This gear turns the hollow input shaft of a robot joint's reducer at up to 750 rpm and 180 N m peak. Measured from the shaft's end face, the driving pinion (22 teeth, module 2, 110 mm from the shaft's axis) has teeth from 4 mm behind the face to 21 mm in front of it; the shaft is 100 mm outside and 66 mm inside, with six M6 threads on a 41.5 mm radius, and a 60 mm cable tube passes through it. The grease-filled gear room is 188 mm across and ends 30 mm in front of the face, and two gears go into each robot, 200 a year.

The 110 mm centre distance calls for 88 teeth, a 4:1 step. The tip circle is 180 mm, 4 mm clear of the room's wall. At peak the teeth carry 180 / 0.088 = 2,050 N; over a 25 mm face that is about 93 MPa at the root. I use 16MnCr5, hobbed, case-hardened and ground, for wear against the small pinion.

A recess 100 mm across and 4 mm deep centres the gear on the shaft, and brings its teeth level with the pinion's. The 66 mm bore leaves 3 mm round the cable tube.

The front is dished by 11 mm, so the 6 mm screw heads lie below the gear's face, and a rim about 12 mm thick at the web backs the teeth. Six M6 screws at about 15 kN each hold 6 × 15 × 0.1 × 0.0415 = 0.37 kN m by friction, twice the peak.

The model, in FreeCAD:

```python
"""Centre gear. z runs forward from the gear's back, which lies 4 mm behind the shaft's end face."""

import math
import FreeCAD as App
import Part
from FreeCAD import Vector

LEAD_IN = 0.5
CLEAR = {3: 3.4, 4: 4.5, 5: 5.5, 6: 6.6, 8: 9, 10: 11, 12: 13.5, 16: 17.5, 20: 22}
INPUT_HUB = 100
INPUT_BORE = 66
GEAR_BOLTS = (6, 41.5, 6, 0)  # a bolt circle: size, radius, count, start
LIGHT_PAIR = (2, 22, 88, 25, 0.08)  # module, pinion, wheel, wide, thinner: each tooth is so much thinner than half the pitch
GEAR_PILOT = 4
GEAR_WEB = 14
GEAR_RIM = 12


def polar(radius, angle):
    return Vector(radius * math.cos(math.radians(angle)), radius * math.sin(math.radians(angle)), 0)


def circle_of(bolts):
    size, radius, count, start = bolts
    return [polar(radius, start + 360 * k / count) for k in range(count)]


def corners(profile):
    """A profile of (radius, z); a third number is a chamfer at that corner."""
    points = []
    for k, (r, z, *chamfer) in enumerate(profile):
        for other in (profile[k - 1], profile[(k + 1) % len(profile)]) if chamfer else ():
            share = chamfer[0] / math.dist((r, z), other[:2])
            points.append((r + (other[0] - r) * share, z + (other[1] - z) * share))
        points += [] if chamfer else [(r, z)]
    return points


def half_section(profile):
    points = [Vector(r, 0, z) for r, z in corners(profile)]
    return Part.Face(Part.makePolygon(points + points[:1]))


def flank_angle(module, teeth, radius, thinner):
    """Half the angle that an involute tooth of 20 degrees fills at a radius."""
    involute = lambda a: math.tan(a) - a
    base = module * teeth / 2 * math.cos(math.radians(20))
    return (math.pi * module / 2 - thinner) / (module * teeth) + involute(math.radians(20)) - involute(math.acos(min(base / radius, 1)))


def toothed(module, teeth, thinner):
    """The outline of a spur gear, with a tooth on +x."""
    pitch = module * teeth / 2
    root, tip = pitch - 1.25 * module, pitch + module
    radii = [root, (root + tip) / 2, tip]
    edges = []
    for k in range(teeth):
        at = lambda r, side, n=k: polar(r, 360 * n / teeth + side * math.degrees(flank_angle(module, teeth, r, thinner)))
        edges += [Part.Arc(*(at(r, -1) for r in radii)).toShape(), Part.Arc(at(tip, -1), at(tip, 0), at(tip, 1)).toShape()]
        edges += [Part.Arc(*(at(r, 1) for r in radii[::-1])).toShape(), Part.LineSegment(at(root, 1), at(root, -1, k + 1)).toShape()]
    return Part.Face(Part.Wire(edges))


def centre_gear_profile(pair):
    module, pinion, wheel, wide, thinner = pair
    tip = module * (wheel / 2 + 1)
    dish = tip - 2.25 * module - GEAR_RIM
    return [(INPUT_HUB / 2, 0, LEAD_IN), (tip, 0), (tip, wide), (dish + 3, wide), (dish, GEAR_WEB), (INPUT_BORE / 2, GEAR_WEB), (INPUT_BORE / 2, GEAR_PILOT), (INPUT_HUB / 2, GEAR_PILOT)]


def spur_gear(profile, pair, teeth, low):
    """A turned blank, with teeth from low upward."""
    module, pinion, wheel, wide, thinner = pair
    tip = module * (teeth / 2 + 1)
    section = half_section([(r + 1 if r == tip else r, *rest) for r, *rest in profile])
    blank = section.revolve(Vector(0, 0, 0), Vector(0, 0, 1), 360)
    outline = toothed(module, teeth, thinner).translated(Vector(0, 0, low))
    gaps = Part.makeCylinder(tip + 2, wide, Vector(0, 0, low)).cut(outline.extrude(Vector(0, 0, wide)))
    return blank.cut(gaps)


pair = LIGHT_PAIR
module, pinion, wheel, wide, thinner = pair

gear = spur_gear(centre_gear_profile(pair), pair, wheel, 0)
holes = [Part.makeCylinder(CLEAR[GEAR_BOLTS[0]] / 2, wide, p) for p in circle_of(GEAR_BOLTS)]

result = gear.cut(holes)
Part.show(result)
```
